A steel band keeps a surgical arm's instrument rail at the right angle. This pulley ties the band to the rail's pivot pin. Datum: the bearing face that the pulley is clamped against; depths run away from it.

- Equal partner pulley: 48 mm diameter.
- Band: 6.35 mm wide, 0.5 mm thick, lying 2.85 to 9.2 mm deep, at 300 N tension.
- Band anchor: a welded lug 10 mm long, 4.2 mm deep radially and 5 mm wide, with its two inner corners rounded to 1.7 mm, flush with the band's far edge, with a hole for an M2 × 8 screw. It lies on the centreline parallel to the pin's flats.
- Pin: 25 mm diameter, with a 3 mm long end that has flats 22 mm apart, and four M3 threads on a 17 mm circle at 45°.
- Bearing inner ring: 28.8 mm outside; the outer ring must not be touched.
- A cable bush, 8.9 mm outside, sits in the centre.
- The housing is 50 mm across inside, and its cover lies 12.5 mm deep.
- Torque: 7 Nm. Quantity: 120 a year.

Torque has to pass from band to pin without slip, so both ends are keyed by shape. The body is turned from 6061-T6, with mortise, pocket and holes milled in, and then anodised.

A 29.5 mm hub, 1 mm high, bears on the inner ring and holds the rim clear of the outer one. The rim is 9 mm wide. With the band on, it measures 49 mm in a 50 mm housing. The whole pulley is 10 mm deep and clears the cover by 2.5 mm; the head of the anchor's M2 screw stands 1.2 mm out of the far face and clears it by 1.3 mm.

The pin's flats enter a 22.04 mm mortise, 3.2 mm deep, so the end never bottoms. Four M3 screws only clamp, with their heads sunk in the far face.

The anchor drops into a pocket open to that face. Its flank takes the pull: 7 Nm / 24.25 mm = 290 N, over the 5 × 2 mm that is flat between the anchor's rounded corner and the rim = 29 MPa, far below the 275 MPa at which 6061-T6 yields. The M2 screw just keeps it in.

CAD program (CadQuery, mm):

```python
"""Rail pulley; the bearing face lies at z = 3, and depths run from it toward -z."""

import cadquery as cq

CLEAR = {2: 2.4, 2.5: 2.9, 3: 3.4, 4: 4.5, 5: 5.5, 6: 6.6, 8: 9, 10: 11, 12: 13.5}
RECESS = {2: 4.4, 2.5: 5.2, 3: 6.2, 4: 7.8, 5: 9.5, 6: 11, 8: 14.5, 10: 17.5, 12: 20}
LEAD_IN = 0.5
PLAY = 0.04  # pilots and bonded seats, on the diameter
REGISTER_PLAY = 0.02
PULLEY_W = (11, 10)  # at the elbow and at the rail
FORE_PULLEY = 48
FORE_BAND = -6.2
ANCHOR = (10, 4.2, 5)  # the lugs that are welded into a band: length, depth and width
WRIST_SEATS = (3, 23)
PIN_D = 25
PIN_SHOULDER = 28.5
PIN_BORE = 9
PIN_FLATS = 22
PIN_TENON = 3
PULLEY_PCD = 17


def anchor_pocket(d):
    """Its flanks take the band's pull; the screw only keeps the anchor in."""
    length, depth, width = ANCHOR
    x0, x1 = d / 2 - depth, d / 2 + 1.6
    pocket = (
        cq.Workplane("XY", origin=((x0 + x1) / 2, 0, FORE_BAND - 3))
        .rect(x1 - x0, length + REGISTER_PLAY)
        .extrude(width + 3)
        .edges("|Z")
        .fillet(1.6)
    )
    # the anchor's thread runs out through the rim's back
    thread = cq.Workplane("XY", origin=((d - depth) / 2, 0, FORE_BAND + width)).circle(2 / 2).extrude(3.6)
    return pocket.union(thread)


d = FORE_PULLEY
top = WRIST_SEATS[0]
width = PULLEY_W[1]

pulley = (
    cq.Workplane("XZ")
    .polyline([
        (PIN_BORE / 2, top),
        ((PIN_SHOULDER + 1) / 2, top),
        ((PIN_SHOULDER + 1) / 2, top - 1),
        (d / 2 - LEAD_IN, top - 1),
        (d / 2, top - 1 - LEAD_IN),
        (d / 2, top - width + LEAD_IN),
        (d / 2 - LEAD_IN, top - width),
        (PIN_BORE / 2 + LEAD_IN, top - width),
        (PIN_BORE / 2, top - width + LEAD_IN),
    ])
    .close()
    .revolve(360, (0, 0, 0), (0, 1, 0))
)

floor = cq.Workplane("XY", origin=(0, 0, top - PIN_TENON - 0.2))
mortise = (
    floor.circle(PIN_D / 2 + 0.1)
    .extrude(PIN_TENON + 0.2)
    .intersect(floor.rect(2 * PIN_D, PIN_FLATS + PLAY).extrude(PIN_TENON + 0.2))
)

result = (
    pulley.cut(mortise)
    .faces("<Z")
    .workplane(origin=(0, 0, 0))
    .polarArray(PULLEY_PCD / 2, 45, 360, 4)
    .cboreHole(CLEAR[3], RECESS[3], width - 6.8, width - 6.8 + 4)
    .cut(anchor_pocket(d))
)
```
